A navigation sensor must stand high above a truck's electronics cabinet.

- Datum: lower edge of the cabinet's front face, on its middle line. The face is 400 high, of 2 mm sheet with a 6 mm plate behind it.
- Fixing points: screws can come from inside, 22 either side of the middle, 60 and 340 up.
- Top: a plate carrying the sensor is welded on, 962 up. Plate, mounts and sensor weigh about 2.5 kg.
- Leads: two of 6 mm leave the cabinet 200 up and come out close under the top plate.
- Room: about 100 in front of the cabinet, up to the mast.
- Load: someone pulls at the top with 300 N. The sensor must not stay tilted.
- 200 a year.

The post has to be stiff and has to hide two leads, which points to a closed tube. I saw it from 80 x 40 box tube with 5 mm walls, in S235. Its broad side lies on the cabinet, so it uses only 40 of the room in front.

Above the upper screws, 622 mm stands free. In the weaker direction, I is 256,000 mm⁴ with the corners rounded, so 300 N bends the top by about 0.45 mm at 15 MPa, and it springs back.

The 5 mm wall also takes M5 threads, so four screws from inside the cabinet hold the post and nothing has to be reached inside the tube.

A 22 mm hole in the rear wall, 200 up, lines up with the cabinet's lead way. The leads come out through a 16 mm hole in one side, 57 below the top plate. The tube is open at its lower end and drains there, so it needs no drain hole.

The model, in CadQuery:

```python
"""Post. z counts from the floor, and the cabinet's lower edge is at 1300; y counts from the tube's middle, and the cabinet's front face is at y = 20."""

import cadquery as cq

CABINET_LOW = 1300
POST_W = 80
POST_D = 40
POST_T = 5
POST_TOP = 2262
POST_SCREWS, POST_WAY, POST_OUTLET = [(a, z) for a in (-22, 22) for z in (1360, 1640)], 1500, 2205


def bar(width, depth, radius):
    """A bar with rounded corners, as long as the post."""
    return (
        cq.Workplane("XY", origin=(0, 0, CABINET_LOW))
        .rect(width, depth)
        .extrude(POST_TOP - CABINET_LOW)
        .edges("|Z")
        .fillet(radius)
    )


front = cq.Workplane("XZ", origin=(0, POST_D / 2, 0))
side = cq.Workplane("YZ", origin=(-POST_W / 2, 0, 0))

post = (
    bar(POST_W, POST_D, POST_T + 2)
    .cut(bar(POST_W - 2 * POST_T, POST_D - 2 * POST_T, 2))
    .copyWorkplane(front)
    .pushPoints(POST_SCREWS)
    .circle(5 / 2)
    .cutBlind(POST_T)
    .copyWorkplane(front)
    .pushPoints([(0, POST_WAY)])
    .circle(22 / 2)
    .cutBlind(POST_T)
    .copyWorkplane(side)
    .pushPoints([(0, POST_OUTLET)])
    .circle(16 / 2)
    .cutBlind(POST_T)
)

result = post
```
